This plate is the right wall of a small desktop robot arm's turret. It carries the shoulder motor and the fixed pivot of a levelling rod. Positions are (rearward, up) in mm from the base axis and the floor's underside.

- Motor: body 22.8 x 12.2 passes through, centred at (-5.2, 29). Its 32 mm ears rest on the outer face under a clamp with M3 screws at (-5.2, 19.6) and (-5.2, 38.4). Stall torque 0.18 N m.
- Floor, 3 thick: tabs 9 long at -9.5 and 20.5, heights 0 to 3.
- Two cross plates, 3 thick, centred at -20 and 30: tabs 5.5 high at heights 4 and 18, and an M3 screw from outside at height 11.
- Levelling rod, inside the wall: turns about (23.5, 49) on an M3 screw fixed in the rod; about 2 N.
- A fixed deck lies at height -7.
- Classroom use; pupils must see through it and assemble it with screwdrivers. 2,000 a year.

Every interface is a through-opening in one plane, so a flat plate does the job. Laser-cut 3 mm clear acrylic needs no tooling and keeps the motor in view.

The window is 23.2 x 12.5, which lets the body through and takes its torque on the edges. The clamp screws form their own threads in 2.6 mm holes. The cross-plate screws and the rod's screw run in 3.2 mm holes. Tab slots are 0.2 mm larger than the tabs.

The wall runs from -24.5 to 34.5, which leaves 2.9 mm outside the end slots. It goes down to -3, so 2.9 mm remains under the floor slots and 4 mm of air above the deck.

Only the rod's pivot needs the height. The ends stop at 39.5, and the top edge slopes up to a lobe of 3.75 mm radius round that hole, with a 2.15 mm wall. The slope also passes about 5 mm clear of the upper clamp hole.

The part in FreeCAD (millimetres):

```python
"""Right side plate."""

import math
import FreeCAD as App
import Part
from FreeCAD import Vector

SHEET = 3                      # order it sorted to 0.1: the slots allow no more
FIT = 0.2                      # a slot is this much larger than its tab
CLEAR_D = 3.2                  # an M3 screw runs in this hole
PILOT_D = 2.6                  # an M3 screw forms its thread in this hole
SERVO_L, SERVO_W = 22.8, 12.2
SERVO_MID = (SERVO_L - SERVO_W) / 2
WINDOW = (23.2, 12.5)          # takes the MG90S body
COLLAR_SCREW = 9.4
SIDE_FRONT = -24.5
SIDE_REAR = 34.5
SIDE_BOTTOM = -3
RIGHT_SIDE_EAVES, RIGHT_SIDE_LOBE = 39.5, 3.75
CROSS_X = (-20, 30)
CROSS_SCREW = 11
CROSS_TAB = 5.5
CROSS_TAB_PITCH = 14
FLOOR_TAB, FLOOR_TAB_X = 9, (-9.5, 20.5)
SHOULDER = (-10.5, 29)
LEVEL_REAR = (34, 20)


def polar(start, length, angle):
    return start[0] + length * math.cos(math.radians(angle)), start[1] + length * math.sin(math.radians(angle))


def plus(a, b):
    return a[0] + b[0], a[1] + b[1]


def bearing(a, b):
    return math.degrees(math.atan2(b[1] - a[1], b[0] - a[0]))


def tangent(point, centre, radius, hand):
    """Where a line from the point touches the circle."""
    return polar(centre, radius, bearing(centre, point) + hand * math.degrees(math.acos(radius / math.dist(point, centre))))


def holes(diameter, *places):
    return [Part.makeCylinder(diameter / 2, SHEET + 2, Vector(x, y, -1)) for x, y in places]


def windows(size, *places):
    length, width = size
    return [Part.makeBox(length, width, SHEET + 2, Vector(x - length / 2, y - width / 2, -1)) for x, y in places]


def slots(size, *places):
    return windows((size[0] + FIT, size[1] + FIT), *places)


def servo_window(place):
    return windows(WINDOW, plus(place, (SERVO_MID, 0)))


def collar_holes(diameter, place):
    return holes(diameter, plus(place, (SERVO_MID, COLLAR_SCREW)), plus(place, (SERVO_MID, -COLLAR_SCREW)))


def side_plate_openings():
    return (
        servo_window(SHOULDER)
        + collar_holes(PILOT_D, SHOULDER)
        + slots((FLOOR_TAB, SHEET), *[(x, SHEET / 2) for x in FLOOR_TAB_X])
        + slots((SHEET, CROSS_TAB), *[(x, CROSS_SCREW + way * CROSS_TAB_PITCH / 2) for x in CROSS_X for way in (-1, 1)])
        + holes(CLEAR_D, *[(x, CROSS_SCREW) for x in CROSS_X])
    )


pivot = plus(SHOULDER, LEVEL_REAR)
front, rear = (SIDE_FRONT, RIGHT_SIDE_EAVES), (SIDE_REAR, RIGHT_SIDE_EAVES)
lobe_front = tangent(front, pivot, RIGHT_SIDE_LOBE, -1)
lobe_rear = tangent(rear, pivot, RIGHT_SIDE_LOBE, 1)
lobe_top = polar(pivot, RIGHT_SIDE_LOBE, (bearing(pivot, lobe_front) + bearing(pivot, lobe_rear)) / 2)

corners = [lobe_front, front, (SIDE_FRONT, SIDE_BOTTOM), (SIDE_REAR, SIDE_BOTTOM), rear, lobe_rear]
points = [Vector(x, y, 0) for x, y in corners]
edges = [Part.LineSegment(a, b).toShape() for a, b in zip(points, points[1:])]
edges.append(Part.Arc(points[-1], Vector(lobe_top[0], lobe_top[1], 0), points[0]).toShape())
plate = Part.Face(Part.Wire(edges)).extrude(Vector(0, 0, SHEET))

# the upright edges at the bottom and the eaves
upright = [e for e in plate.Edges if e.BoundBox.ZLength > SHEET / 2 and e.CenterOfMass.y < RIGHT_SIDE_EAVES + 0.01]
plate = plate.makeFillet(3, upright)
plate = plate.cut(side_plate_openings() + holes(CLEAR_D, pivot))

result = plate
Part.show(result)
```
